We need a seal between the connector panel and the base of a welding robot. The panel is a flat steel plate, 272 × 110 mm with 5 mm corners. It covers a window of 240 × 88 mm with 11 mm corners in a milled iron face. Panel and window share one centre, which is the datum. Six M5 screws pass through at x = −128, 0 and 128 and y = ±49. They draw the panel up until 1.4 mm is left between the faces. The joint must keep out dust and splashing water (IP54). Fitters take the panel off to change the cables, so the seal has to come away cleanly. 1,000 a year.

The seal is a flat frame of closed-cell foam, cut in one stroke by a steel-rule die. Foam follows a milled face and a thin plate at low screw force, and nothing has to be bonded.

It is 2 mm thick. In the 1.4 mm gap that is a squeeze of 30%.

The outline is the panel's own, 272 × 110 mm with 5 mm corners, so the edges line up by eye. The screw holes are 5.5 mm.

The opening is 240 × 86 mm, 2 mm lower than the window. The top and bottom strips are then 12 mm wide with the holes in their middle, and 3.25 mm of foam is left on each side of a hole. At the full 88 mm only 2.25 mm would remain on the inner side, where the foam tears first. The end strips are 16 mm wide.

The part in CadQuery (millimetres):

```python
"""Panel gasket."""

import cadquery as cq

CLEAR = {3: 3.4, 4: 4.5, 5: 5.5, 6: 6.6, 8: 9, 10: 11}
PANEL_SIZE = (272, 110, 4)
WINDOW_SIZE = (240, 88)
GASKET = 2  # closed-cell EPDM foam, free

PANEL_SCREWS = [(u, v) for u in (-128, 0, 128) for v in (-49, 49)]

window = (
    cq.Workplane("XY")
    .rect(WINDOW_SIZE[0], WINDOW_SIZE[1] - 2)
    .extrude(GASKET)
    .edges("|Z")
    .fillet(11)
)

result = (
    cq.Workplane("XY")
    .rect(*PANEL_SIZE[:2])
    .extrude(GASKET)
    .edges("|Z")
    .fillet(5)
    .cut(window)
    .faces(">Z")
    .workplane(origin=(0, 0, GASKET))
    .pushPoints(PANEL_SCREWS)
    .hole(CLEAR[5])
)
```
